The handle of a walk-behind stacker ends in a two-part head, split on the handle's middle plane. This part is the half on the left of an operator who faces the forks. Datum: the handle tube's centreline, 90 mm below its upper end; u forward, v up, w out from the split.

- Tube: 40 x 50 mm, entering from below.
- Grip bar, 16 mm, leaves sideways at u -5, v 42. Steel carries its load. A 4 mm set screw in the tube's back must stay reachable.
- Throttle shaft, 25 mm, turns at u -19.6, v 181.2. Its thumb paddle begins at w 36.4.
- Horn button at the front, cut-out 16 x 20 mm, centred on the split.
- Safety pad on the sloping top, with a 16 mm switch and two 4 mm cross pins 60 mm apart.
- Two snap-in switches, 12 mm holes, within thumb reach beside the grip.
- The other half holds the electronics and takes four 4.2 mm tapping screws from this side.
- Knocks, sweat, 0 to 40 °C. 800 a year.

The steel inside takes the operator's pull, so the shell only has to enclose and locate. ABS with a 3 mm wall does that, and injection moulding gives the bosses and curved skin in one shot.

It is 36 mm deep, which leaves 0.4 mm to the paddle. A hollow wing reaches out to 118 mm above the grip and carries both switches on its sloping face.

Bosses guide the throttle shaft and the pad's pins and surround the grip bar. Four deep wells bring the screw heads to 3 mm from the split, so short screws reach the other half.

The openings for tube, horn and pad are cut from the split edge. Their sides lean 3.5 degrees, so the core forms them without slides. The outer sides have 1.5 degrees of draft, and the wing's back has 1.3. The switch holes and the 5 mm key hole for the set screw lie across the mould's pull, so they are drilled afterwards.

CAD program (build123d, mm):

```python
"""Far head shell, the operator's left half. x is u, y is v and z is -w: the part lies below its split, which is z = 0."""

import functools
import math
from build123d import *

SIDES = (-1, 1)  # near (right) half, far (left) half; z has the other sign
TUBE = (40, 50)
TUBE_CORNER = 5
HEAD_OUTLINE = [(-36, 6, 13), (36, 6, 13), (44, 78, 90), (8, 243, 14), (-76, 216, 14), (-91, 132, 30), (-70, 80, 40)]
HEAD_HALF, HEAD_WALL, HEAD_EDGE, HEAD_DRAFT = 36, 3, 10, 1.5
HEAD_BLEND, BOSS_BLEND, SHUT_OFF = 2, 1, 3.5  # inside corners between walls, and at the roots of bosses; the lean of each window's sides
WING_ROOT, WING_ROOT_AT = [(-52, 59, 10), (36, 59, 10), (-8, 147, 14), (-52, 147, 10)], 28
WING_TIP, WING_TIP_AT = [(-50, 61.5, 7), (-16, 61.5, 7), (-27, 83.5, 7), (-50, 83.5, 7)], 118
ROCKERS_AT, ROCKER_HOLE = (62, 86), 12
HORN_CUT = (16, 20)
BUTTON_HOLE = 16
PANEL_RECESS, PANEL_RECESS_DEPTH = [(-84, 186), (-50, 204, 4), (-36, 204, 4), (-40, 240), (-84, 240)], 1  # in each side, under the belly pad
SHELL_SCREWS, SCREW_WELL = [(27.5, 46), (-6, 214), (-60, 194), (-30, 24)], (9.6, 0.8)  # the well in the far shell: diameter, corner radius
GRIP_AT = (-5, 42)
GRIP_SPAN = 140
GRIP_TILT = 6
CORE_D = 16
GRIP_SCREW_AT = 13
GRIP_ACCESS = 5
SHAFT_D = 25
SEAT_AT = 25
SENSOR_SCREWS = 58
TILLER_BOARD_AT = (-58, 134)
TILLER_BOARD_SCREWS = 51
BELLY_PIN = (4, 40)
BELLY_PIN_X = (30, -30)
BELLY_PIN_Z = -6
BELLY_LUG_WIDTHS = (11, 15)
BELLY_LUG_END = -11.5
BELLY_SLOT = 14.2


def polar(radius, angle, centre=(0, 0)):
    return (centre[0] + radius * math.cos(math.radians(angle)), centre[1] + radius * math.sin(math.radians(angle)))


def contour(points, closed=True):
    """Lines through points (u, v); a third number rounds that corner."""
    return rounded([Vector(p[0], p[1]) for p in points], [p[2] if len(p) > 2 else 0 for p in points], closed)


def rounded(spots, radii, closed):
    stops = []
    for k, (here, radius) in enumerate(zip(spots, radii)):
        if radius <= 0:
            stops.append((here, None, here))
            continue
        back, on = (spots[k - 1] - here).normalized(), (spots[(k + 1) % len(spots)] - here).normalized()
        half = math.radians(back.get_angle(on)) / 2
        reach, bulge = radius / math.tan(half), radius / math.sin(half) - radius
        stops.append((here + back * reach, here + (back + on).normalized() * bulge, here + on * reach))
    edges = []
    for k, (start, middle, end) in enumerate(stops):
        if middle is not None:
            edges.append(Edge.make_three_point_arc(start, middle, end))
        following = stops[(k + 1) % len(stops)][0]
        if (closed or k < len(stops) - 1) and (following - end).length > 1e-6:
            edges.append(Edge.make_line(end, following))
    return edges


def outline(points):
    """The face inside a contour, looking up."""
    area = sum(a[0] * b[1] - a[1] * b[0] for a, b in zip(points, [*points[1:], points[0]]))
    return Face(Wire(contour(points if area > 0 else points[::-1])))


def shifted(points, by, closed=True):
    """The contour moved to its left, with radii to suit."""
    spots, moved = [Vector(p[0], p[1]) for p in points], []
    for k, here in enumerate(spots):
        came = (here - spots[k - 1]).normalized() if closed or k else None
        goes = (spots[(k + 1) % len(spots)] - here).normalized() if closed or k < len(spots) - 1 else came
        came = goes if came is None else came
        left = Vector(-came.Y - goes.Y, came.X + goes.X) / (1 + came.dot(goes))
        radius = points[k][2] - by * math.copysign(1, came.cross(goes).Z) if len(points[k]) > 2 else 0
        moved.append((here.X + left.X * by, here.Y + left.Y * by, radius))
    return moved


def frame(origin, z=(0, 0, 1), x=None):
    """A place with its z, and if given its x, along these directions."""
    return (Plane(origin, z_dir=z) if x is None else Plane(origin, x_dir=x, z_dir=z)).location


def drill(at, diameter, depth, point=True):
    """The room that a drill takes along -z of a place; its point lies beyond the depth."""
    tip = diameter * 0.3 if point else 0
    return at * Solid.revolve(Plane.XZ * outline([(0, 0), (0, -depth - tip), (diameter / 2, -depth), (diameter / 2, 0)]), 360, Axis.Z)


THROTTLE_AT = polar(GRIP_SPAN, 90 + GRIP_TILT, GRIP_AT)
GRIP_SCREWS = [frame((-TUBE[0] / 2, GRIP_AT[1], -s * GRIP_SCREW_AT), (-1, 0, 0)) for s in SIDES]
HEAD_CORNERS = [Vector(*p[:2]) for p in HEAD_OUTLINE]
HORN, BELLY = (frame((a + b) / 2, Vector(0, 0, 1).cross(a - b), a - b) for a, b in (HEAD_CORNERS[2:4], HEAD_CORNERS[3:5]))


def cone(centre, z0, z1, diameter, draft=1.0):
    """A boss or core pin of this diameter at z0, which narrows toward z1."""
    less = abs(z1 - z0) * math.tan(math.radians(draft))
    return Solid.make_cone(diameter / 2, diameter / 2 - less, abs(z1 - z0), Plane((*centre, z0), z_dir=(0, 0, z1 - z0)))


def wing_seat(lateral):
    """The middle of the wing's sloping face, this far out from the parting."""
    share = (lateral - WING_ROOT_AT) / (WING_TIP_AT - WING_ROOT_AT)
    root, tip = ([Vector(*p[:2], z) for p in points[1:3]] for points, z in ((WING_ROOT, WING_ROOT_AT), (WING_TIP, WING_TIP_AT)))
    low, high = (a + (b - a) * share for a, b in zip(root, tip))
    return Plane(low + (high - low) * 0.55, x_dir=high - low, z_dir=(high - low).cross(tip[0] - root[0]))


def rocker_seats(side):
    """Places of the rocker switches on the near (1) or far (-1) shell."""
    flip = lambda v: (v.X, v.Y, side * v.Z)
    return [frame(flip(p.origin), flip(p.z_dir), flip(p.x_dir)) for p in map(wing_seat, ROCKERS_AT)]


@functools.cache
def head_body(wall):
    low = -bool(wall)
    with BuildPart() as head:
        with BuildSketch(Plane.XY.offset(low)):
            add(outline(shifted(HEAD_OUTLINE, wall)))
        extrude(amount=HEAD_HALF - wall - low, taper=HEAD_DRAFT)
        fillet(head.edges().group_by(Axis.Z)[-1], HEAD_EDGE - wall)
        with BuildPart(mode=Mode.PRIVATE) as wing:
            loft([Pos(0, 0, WING_ROOT_AT) * outline(shifted(WING_ROOT, wall)), Pos(0, 0, WING_TIP_AT - wall) * outline(shifted(WING_TIP, wall))], ruled=True)
            fillet(wing.edges().group_by(Axis.Z)[-1], HEAD_BLEND + HEAD_WALL - wall)
        add(wing.part)
        fillet(head.edges(Select.NEW), HEAD_BLEND + wall)
    return head.part


@functools.cache
def head_envelope(far):
    with BuildPart() as head:
        add(head_body(0))
        add(cone(GRIP_AT, HEAD_HALF - 1, HEAD_HALF + 1, CORE_D + 0.1, -30), mode=Mode.SUBTRACT)
        extrude(Pos(0, 0, HEAD_HALF - PANEL_RECESS_DEPTH) * outline(PANEL_RECESS), 2, taper=-20, mode=Mode.SUBTRACT)
        if far:
            add([cone(p, HEAD_WALL, HEAD_HALF + 1, SCREW_WELL[0], -1) for p in SHELL_SCREWS], mode=Mode.SUBTRACT)
            fillet(head.edges().filter_by_position(Axis.Z, HEAD_WALL - 0.1, HEAD_WALL + 0.1).filter_by(GeomType.CIRCLE), SCREW_WELL[1])
    return head.part


SEAT_SCREWS = [(THROTTLE_AT[0] + s * SENSOR_SCREWS / 2, THROTTLE_AT[1]) for s in SIDES]
TILLER_BOARD_POSTS = [(TILLER_BOARD_AT[0], TILLER_BOARD_AT[1] + s * TILLER_BOARD_SCREWS / 2) for s in SIDES]
BELLY_PINS = [tuple((BELLY * Pos(x, 0, BELLY_PIN_Z)).position)[:2] for x in BELLY_PIN_X]


def head_windows(out=1):
    """For the tube, the horn button, the lugs of the belly pad and its switch; they reach this far out of the shell."""

    def window(place, x, width, height, depth, corner):
        foot = width / 2 + (height + 1) * math.tan(math.radians(SHUT_OFF))
        section = outline([(x - foot, 1), (x - width / 2, -height, corner), (x + width / 2, -height, corner), (x + foot, 1)])
        return place * Solid.extrude(Pos(0, 0, out) * section, (0, 0, -out - depth))

    return [
        window(frame((0, HEAD_OUTLINE[0][1], 0), (0, -1, 0), (-1, 0, 0)), 0, TUBE[0] + 0.3, TUBE[1] / 2 + 0.2, 2 * HEAD_WALL, TUBE_CORNER),
        window(HORN, 0, HORN_CUT[0] + 0.2, HORN_CUT[1] / 2 + 0.1, HEAD_WALL + 2, 1),
        *(window(BELLY, x, width + 1.6, BELLY_SLOT, -BELLY_LUG_END - 1, 0) for x, width in zip(BELLY_PIN_X, BELLY_LUG_WIDTHS)),
        drill(BELLY * Pos(0, 0, out), BUTTON_HOLE + 0.2, out + HEAD_WALL + 2, point=False),
    ]


@functools.cache
def head_moulding(far):
    """One half of the tiller head, lying on its parting."""
    inside, tube = HEAD_HALF - 1, TUBE[1] / 2 + 0.2
    with BuildPart() as room:
        add(head_body(HEAD_WALL))
        bosses = [cone(p, 0, inside, 13 if far else 8.4, -1) for p in SHELL_SCREWS]
        bosses += [cone(GRIP_AT, tube, inside, CORE_D + 6, -1), cone(THROTTLE_AT, SEAT_AT + 1, inside, SHAFT_D + 6, -1)]
        bosses += [cone(p, BELLY_SLOT, inside, BELLY_PIN[0] + 4.2, -0.6) for p in BELLY_PINS]
        bosses += [] if far else [cone(p, SEAT_AT, inside, 6.4, -1) for p in SEAT_SCREWS + TILLER_BOARD_POSTS]
        add(bosses, mode=Mode.SUBTRACT)
        fillet(room.edges(Select.NEW).filter_by_position(Axis.Z, 1, inside), BOSS_BLEND)
    with BuildPart() as shell:
        add(head_envelope(far))
        add(room.part, mode=Mode.SUBTRACT)
        holes = [cone(p, -1, HEAD_WALL + 1, 4.7) if far else cone(p, -1, HEAD_HALF - 3.6, 3.5, 0.5) for p in SHELL_SCREWS]
        holes += [] if far else [cone(p, SEAT_AT - 1, HEAD_HALF - 2.4, 2.4, 0.5) for p in SEAT_SCREWS + TILLER_BOARD_POSTS]
        holes += [cone(GRIP_AT, tube - 1, HEAD_HALF + 1, CORE_D + 0.45, 0.6), cone(THROTTLE_AT, SEAT_AT, HEAD_HALF + 1, SHAFT_D + 0.55, 0.6)]
        holes += [cone(p, BELLY_SLOT - 1, BELLY_PIN[1] / 2 + 0.3, BELLY_PIN[0] + 0.25, 0.6) for p in BELLY_PINS]
        add(holes, mode=Mode.SUBTRACT)
        add([cone(p, BELLY_SLOT, HEAD_HALF - 4.5, BELLY_PIN[0] - 0.4, 0.6) for p in BELLY_PINS], mode=Mode.SUBTRACT)
        add(head_windows(), mode=Mode.SUBTRACT)
    return shell.part


def grip_access(side):
    """Where the key reaches a grip's set screw through the back of the near (1) or far (-1) shell"""
    return GRIP_SCREWS[side < 0] * Pos(0, 0, 35)


with BuildPart() as shell:
    add(head_moulding(True).mirror(Plane.XY))
    add([drill(at * Pos(0, 0, 1), ROCKER_HOLE, 6) for at in rocker_seats(-1)], mode=Mode.SUBTRACT)
    add(drill(grip_access(-1), GRIP_ACCESS, 10), mode=Mode.SUBTRACT)

result = shell.part
```
